An air-displacement pipette measures with eight steel pistons, and any leak past one of them spoils its volume. We need the seal round each piston. Heights run up from the ledge it sits on.

- Piston: 3.2 mm, polished and greased, sliding 15.5 mm. It is pushed in from above, and its end is tapered to 2.6 mm.
- Drag: at most 0.5 N a seal, because one spring with 5.3 N at rest returns all eight.
- Seat: a 6.0 mm bore above the ledge. Below it a 5.0 mm pocket, 2.6 mm deep, is open to the measured air.
- A flat ring, 5.94 mm outside and 3.4 mm inside, closes down to height 1.6.
- The seal also holds the plastic nose under it in place, against a 10 N push from below.
- It meets sample vapour, ethanol, and steam at 121 °C for 20 minutes.
- Quantity: 160,000 a year.

A soft lip closes on the piston with little drag, and a solid heel clamps the nose.

The lip hangs 2.2 mm into the pocket and is 0.7 mm thick. Its edge is 2.8 mm across, 0.4 mm under the piston, so it still closes if moulded 0.2 mm too wide. It is free behind, so it bends rather than being squeezed. I estimate 0.5 N of pressure and, at a friction of 0.3, 0.15 N of drag. A cruder estimate gives 0.9 N, which would fail, so drag is to be tested.

The 2 mm heel is squeezed 20 %, to 1.6 mm. This seals the ledge and clamps with an estimated 14 N against the 10 N push. Its inside opens to 4.9 mm at the top, which gives the squeezed rubber room.

EPDM at 60 Shore A stands steam and ethanol. The mould parts at the heel's top and at the lip's end, where flash must be trimmed clean of the edge.

CAD program (CadQuery, mm):

```python
"""Piston seal."""

import cadquery as cq

PISTON_D = 3.2
SEAL_BORE = 6
HEEL_H = 2
LIP_D, LIP_L, LIP_T, HEEL_R = 2.8, 2.2, 0.7, 2.45

lip, rim = LIP_D / 2, SEAL_BORE / 2 - 0.05

# Revolves (radius, z) about z.
seal = (
    cq.Workplane("XZ")
    .polyline([
        (lip, -LIP_L), (PISTON_D / 2 + LIP_T, -LIP_L), (HEEL_R, 0), (rim, 0), (rim, HEEL_H), (HEEL_R, HEEL_H), (HEEL_R - LIP_T, 0),
        (PISTON_D / 2, 0.3 - LIP_L), (lip, 0.1 - LIP_L),
    ])
    .close()
    .revolve(360, (0, 0, 0), (0, 1, 0))
)

result = seal
```
